Two lenses carry the image up the sloping neck of a microscope. Their common mount must keep their distance, move 4 mm either way along the beam to place the image, and then be locked.

Zero is the stand's milled outer face, square to the beam; plus points to the eyes.

- The stand's wall, from -7 to 0, is tapped M33 × 1 on the beam. The mount goes in from outside.
- A lock ring with the same thread, 4 mm thick, bears on that face.
- Lower lens: 25 × 3 mm at the edge, flat upper face at -54, bulging 0.6 mm below.
- Upper lens: 25 × 5 mm at the edge, flat lower face at +60, bulging 1 mm above.
- Only the outer 1.6 mm of each lens may be covered.

Outside, 46 mm across is free. Stray reflections spoil the contrast. 3,000 a year are wanted.

The lens distance must not change while the pair moves, so both seats are shoulders in one tube, 114 mm apart. It is turned from aluminium tube, which keeps seats and thread round one axis, and anodised black against reflections.

The tube is 128 mm long and 30 mm outside, so it passes through the stand's thread. The 23 mm bore, its edges broken by 0.3 mm, leaves each lens a shoulder 0.7 mm wide. Both ends are bored to 25.1 mm, which gives 0.1 mm for cement, and both lenses lie protected inside the rims.

A band of M33 × 1 runs for 20 mm, from -11 to +9 in the middle position. Wall and lock ring together need 11 mm of it, so the tube can move 4 mm out or 5 mm in with both fully engaged.

Two slots in the upper end, 2.5 mm wide and 1 mm deep, take a spanner, as that end can be reached from outside.

The part in CadQuery (millimetres):

```python
"""Relay tube. z = 0 is its lower end, which lies at -59 from the stand's outer face in the middle position; +z points to the eyes."""

import cadquery as cq

SPANNER_SLOT = (2.5, 1)  # width and depth

RELAY_THREAD = (33, 1)
RELAY_SEAT = 119
RELAY_L = 128

ease = 0.3

# Outside, with the collar for the thread
collar = cq.Workplane("XY", origin=(0, 0, 48)).circle(RELAY_THREAD[0] / 2).extrude(68 - 48)
ring = cq.Workplane("XY").circle(30 / 2).extrude(RELAY_L).union(collar)

# Bore, wider at both ends
bore = cq.Workplane("XY").circle(23 / 2).extrude(RELAY_L)
foot = cq.Workplane("XY").circle(25.1 / 2).extrude(5)
seat = cq.Workplane("XY", origin=(0, 0, RELAY_SEAT)).circle(25.1 / 2).extrude(RELAY_L - RELAY_SEAT)
ring = ring.cut(bore).cut(foot).cut(seat)

# Broken edges: both ends, the narrow bore and the collar
ring = ring.faces("<Z or >Z").edges("%CIRCLE").chamfer(ease)
ring = ring.edges("%CIRCLE").edges(cq.selectors.RadiusNthSelector(0)).chamfer(ease)
ring = ring.edges("%CIRCLE").edges(cq.selectors.RadiusNthSelector(-1)).chamfer(ease)

# Spanner slot across the top
slot = cq.Workplane("XY", origin=(0, 0, RELAY_L)).box(60, SPANNER_SLOT[0], 2 * SPANNER_SLOT[1])

result = ring.cut(slot)
```
